A clear window in the underside of each arm of a toy quadcopter spreads the light of a small LED board, and has to survive knocks from below. It drops in from inside the arm through an opening with round ends, 44.2 by 16.2 mm, and rests on the seat round that opening; from the seat's middle the arm's underside lies about 6 mm lower and slopes 6° downward toward the hull. On the seat's long axis a 2 mm peg stands 26 mm outboard of the middle and a 2 mm screw goes in 26 mm inboard, both shared with the LED board that lies on top. Over the board, 22 mm outboard of the middle, a rib of the arm's upper shell ends 0.2 mm above it, and 200,000 windows are needed a year.

Polycarbonate is clear and takes knocks, and injection moulding gives the cup and its tabs in one shot. The wall is 1 mm.

The body is a cup of 44 by 16 mm at the seat, which leaves about 0.1 mm all round in the opening. Its floor lies 8 mm under the seat in the middle and slopes 6° with the arm, so it stands about 2 mm proud all along. The lower edge is rounded by 2.5 mm, so that it slides off an obstacle.

Two end tabs, 5.6 mm wide and 1 mm thick, rest on the seat and stop the lens from falling through. Each has a 2.2 mm hole, 52 mm apart, for the peg and the screw. The screw clamps the inboard tab under the LED board. The peg only locates the outboard tab, and the upper shell's rib over the board keeps it from lifting more than about 0.2 mm, so the lens needs no fixing of its own.

The model, in FreeCAD:

```python
"""Arm lens."""

import math
import FreeCAD as App
import Part
from FreeCAD import Vector

DRAFT = 0.6
LENS_L = 44
LENS_W = 16
LENS_SLOPE = 6
LENS_TAB, LENS_PITCH = 1, 52  # from the peg to the screw of lens and light board
CLEAR_D = 2.2


def stadium(length, width, z=0):
    r = width / 2
    x = length / 2 - r
    return Part.Wire([
        Part.LineSegment(Vector(-x, -r, z), Vector(x, -r, z)).toShape(),
        Part.Arc(Vector(x, -r, z), Vector(x + r, 0, z), Vector(x, r, z)).toShape(),
        Part.LineSegment(Vector(x, r, z), Vector(-x, r, z)).toShape(),
        Part.Arc(Vector(-x, r, z), Vector(-x - r, 0, z), Vector(-x, -r, z)).toShape(),
    ])


def drawn(length, width, root, tip, draft=DRAFT, grow=0):
    """A drafted prism between two heights. It has the stadium's size, plus grow, at its tip and widens toward its root."""
    spread = abs(tip - root) * math.tan(math.radians(draft))
    ends = [stadium(length + 2 * more, width + 2 * more, z) for more, z in ((grow + spread, root), (grow, tip))]
    return Part.makeLoft(ends, True, True)


def cup(wall):
    body = drawn(LENS_L, LENS_W, LENS_TAB + bool(wall), -13, grow=-0.15 - wall)
    below = Part.makeBox(80, 40, 20, Vector(-40, -20, -20))
    below.Placement = App.Placement(Vector(0, 0, wall - 8), App.Rotation(Vector(0, 1, 0), LENS_SLOPE))
    body = body.cut(below).Solids[0]
    floor = min(body.Faces, key=lambda f: f.CenterOfMass.z)
    return body.makeFillet(2.5 - wall, floor.Edges)


tab = Part.Face(stadium(LENS_PITCH + 5.6, 5.6)).extrude(Vector(0, 0, LENS_TAB))
lens = cup(0).fuse(tab).removeSplitter()
lens = lens.cut(cup(LENS_TAB))
for x in (-LENS_PITCH / 2, LENS_PITCH / 2):
    lens = lens.cut(Part.makeCylinder(CLEAR_D / 2, 4 * LENS_TAB, Vector(x, 0, -2 * LENS_TAB)))

result = lens.removeSplitter()
Part.show(result)
```
